- Clamps a propeller on a rotor that turns clockwise seen from above, up to 7,000 rpm. It must not work loose, even if a pupil leaves it a little slack.
- It screws on an M5 x 0.8 left-hand stem that stands 5.5 mm above the washer under the nut. That washer is 12 mm across with a 5.2 mm bore.
- Tightening also draws the stem upward, to shut a collet on the motor shaft, so the nut needs some thread to spare.
- Pupils tighten it by hand with a thin bar.
- It is the topmost part of the rotor, within reach of fingers: no sharp corners.
- 4,000 a year.

Air drag tries to hold the propeller back, which turns the nut anticlockwise on its stem. With a left-hand thread that tightens it.

I turn the nut from 6061-T6 bar, which keeps thread and seat true to each other and adds little weight at the top of the rotor. The seat is 9.6 mm across and lies wholly on the washer.

The thread is 6.8 mm deep. The stem fills 5.5 mm, and 1.3 mm is left for drawing up the collet. The drilled hole goes to 8.1 mm, to give the tap room.

Outside, the nut is a bullet 13.5 mm high with a rounded nose. A 2 mm cross hole at 10.7 mm takes the bar; it lies just above the drill's point, so it does not cut into the thread.

The part in CadQuery (millimetres):

```python
"""Left-hand bullet nut."""

from math import radians, tan
import cadquery as cq

STEM_D = 5
SPINNER_R, SPINNER_H, SPINNER_SHOULDER, SPINNER_FLANK_R, SPINNER_NOSE_R, SPINNER_TIP = 4.8, 13.5, (3, 11.3), 50, 2.7, 0.4
SPINNER_TAP_L, SPINNER_DRILL_L, TOMMY_D, TOMMY_Z = 6.8, 8.1, 2, 10.7


def drill_point(diameter, depth):
    """A blind hole with a conical end."""
    r = diameter / 2
    return (
        cq.Workplane("XZ")
        .polyline([(0, 0), (r, 0), (r, depth), (0, depth + r / tan(radians(59)))])
        .close()
        .revolve(360, (0, 0, 0), (0, 1, 0))
    )


body = (
    cq.Workplane("XZ")
    .moveTo(SPINNER_R, 0)
    .radiusArc(SPINNER_SHOULDER, -SPINNER_FLANK_R)
    .radiusArc((SPINNER_TIP, SPINNER_H), -SPINNER_NOSE_R)
    .lineTo(0, SPINNER_H)
    .lineTo(0, 0)
    .close()
    .revolve(360, (0, 0, 0), (0, 1, 0))
)
tap = cq.Workplane("XY").circle(STEM_D / 2).extrude(SPINNER_TAP_L)
tommy = (
    cq.Workplane("YZ", origin=(0, 0, TOMMY_Z))
    .circle(TOMMY_D / 2)
    .extrude(1.5 * SPINNER_R, both=True)
)

result = body.cut(drill_point(4.2, SPINNER_DRILL_L)).cut(tap).cut(tommy)
```
